Corner leg of a bolted plasma cutting table, two per table, 40 a year. It ties a top beam, two bed members and two low braces together and stands on the workshop floor.

Datum: outer corner at the floor; x along the table's end, y along its side, z up.

- Beam, 60 mm square, top at z 960, outer face at x 3. M6 threads at y 20 and 60 (z 949) and y 40 (z 911).
- Bed members on the inside of both faces: M6 at 32, 101 and 170 from the corner, z 675.
- Braces likewise: M6 at 28 and 76, z 150.
- Side face, outside, on one of the two legs: cable tray, M6 at y 26, z 715; connector box centred on y 70, z 400, four M4 on 84 x 144, screwed from inside; two M6 earth studs at y 25, z 290 and 540, welded on before painting, their seats masked bare.
- Loads: 1,300 N down when the floor is uneven; 275 N along the beam at z 930.
- Sparks, dust, some damp.
- Painted, but masked bare where the frame's bolts and the connector box seat: the earth passes through these joints.

Everything bolts to two faces at a right angle, so the leg is one 3 mm S235 sheet, laser-cut with all its holes and folded once. No seam is welded, so none distorts it.

The outline follows the bolts. It is 186 mm wide between about z 650 and 720, where three bed bolts spread over 138 mm. The floor holds the foot 930 mm below the 275 N push: 256 N m, which the leg's joints pass to beam, bed and braces. If the bed bolts took it all, the outer ones would carry about 1,850 N each, some 100 MPa on the edge of a hole, which S235 bears. That makes a stiff corner without diagonals. From there the faces taper to 81 mm at the beam and 70 mm at the foot, where about 400 mm² carry 1,300 N at some 3 MPa.

Both faces share one outline and one pattern of M6 clearance holes, 6.6 mm, so the end face also has the three beam holes, which stay empty. The tray and box holes are in the side face only; on the second leg they stay empty, so that both legs are one part until the earth studs are welded to the first. The fold's inside radius is 3 mm, equal to the sheet. Outer corners are rounded for hands.

The part in FreeCAD (millimetres):

```python
"""Leg A."""

import math

import FreeCAD as App
import Part
from FreeCAD import Vector

HEIGHT = 960
LEG_T = 3
LEG_TOP, LEG_WAIST, LEG_FOOT = 81, 186, 70  # widths of a leg's flange
WAIST_Z = (645, 725)
TUBE = 60
BEAM_Z = HEIGHT - TUBE / 2
BEAM_BOLT_Y, BEAM_BOLTS = 40, [(-20, 19), (20, 19), (0, -19)]
BED_Z, BED_BOLTS = 675, (32, 101, 170)
BRACE_Z, BRACE_BOLTS = 150, (28, 76)
TRAY_BOLT = (26, 715)
BOX_W = 100
BOX_H = 160
BOX_R = 8
BOX_Y = 70
BOX_Z = 400
BOX_BOSSES = (BOX_W - 2 * BOX_R, BOX_H - 2 * BOX_R)
BOX_BOLTS = [(a * BOX_BOSSES[0] / 2, b * BOX_BOSSES[1] / 2) for a in (-1, 1) for b in (-1, 1)]
CLEAR = {3: 3.4, 4: 4.5, 5: 5.5, 6: 6.6}
LEFT = Vector(-1, 0, 0)
FRONT = Vector(0, -1, 0)


def fold(centre, face_a, face_b, length, t):
    """A right-angle bend, one thickness in radius inside, between the outer faces that look those two ways."""
    axis = face_a.cross(face_b)
    middle = (face_a + face_b).normalize()
    base = Vector(*centre) - axis * (length / 2)
    outer = [base + d * (2 * t) for d in (face_a, middle, face_b)]
    inner = [base + d * t for d in (face_a, middle, face_b)]
    quarter = Part.Wire([
        Part.Arc(*outer).toShape(),
        Part.LineSegment(outer[2], inner[2]).toShape(),
        Part.Arc(inner[2], inner[1], inner[0]).toShape(),
        Part.LineSegment(inner[0], outer[0]).toShape(),
    ])
    return Part.Face(quarter).extrude(axis * length)


def outline(*corners):
    """A polygon; a corner (u, v, r) is rounded."""
    points = [Vector(c[0], c[1], 0) for c in corners]
    bends = []  # start, middle and end of each corner
    for i, c in enumerate(corners):
        p = points[i]
        if len(c) == 2:
            bends.append((p, p, p))
            continue
        r = c[2]
        back = (points[i - 1] - p).normalize()
        ahead = (points[(i + 1) % len(points)] - p).normalize()
        half = back.getAngle(ahead) / 2
        reach = r / math.tan(half)
        inward = (back + ahead).normalize()
        bends.append((p + back * reach, p + inward * (r / math.sin(half) - r), p + ahead * reach))
    edges = []
    for i, (start, middle, end) in enumerate(bends):
        if len(corners[i]) == 3:
            edges.append(Part.Arc(start, middle, end).toShape())
        edges.append(Part.LineSegment(end, bends[(i + 1) % len(bends)][0]).toShape())
    return Part.Face(Part.Wire(edges))


def pierce(plate, points, d):
    """Cut holes in a flange that lies flat."""
    return plate.cut([Part.makeCylinder(d / 2, LEG_T + 2, Vector(u, v, -1)) for u, v in points])


box_holes = True

root = 2 * LEG_T
flanges = []
for placement, side in (
    (App.Placement(Vector(0, LEG_T, 0), App.Rotation(Vector(1, 0, 0), 90)), False),
    (App.Placement(Vector(0, 0, 0), App.Rotation(Vector(1, 1, 1), 120)), True),
):
    flange = outline((root, 0), (LEG_FOOT, 0, 2), (LEG_WAIST, WAIST_Z[0], 40), (LEG_WAIST, WAIST_Z[1], 20), (LEG_TOP, HEIGHT - TUBE, 10), (LEG_TOP, HEIGHT, 2), (root, HEIGHT)).extrude(Vector(0, 0, LEG_T))
    flange = pierce(flange, [(BEAM_BOLT_Y + u, BEAM_Z + v) for u, v in BEAM_BOLTS] + [(u, BED_Z) for u in BED_BOLTS] + [(u, BRACE_Z) for u in BRACE_BOLTS], CLEAR[6])
    if side:
        flange = pierce(flange, [TRAY_BOLT], CLEAR[6])
    if side and box_holes:
        flange = pierce(flange, [(BOX_Y + u, BOX_Z + v) for u, v in BOX_BOLTS], CLEAR[4])
    flanges.append(flange.transformed(placement.toMatrix()))
leg = fold((root, root, HEIGHT / 2), LEFT, FRONT, HEIGHT, LEG_T).multiFuse(flanges).removeSplitter()

result = leg
Part.show(result)
```
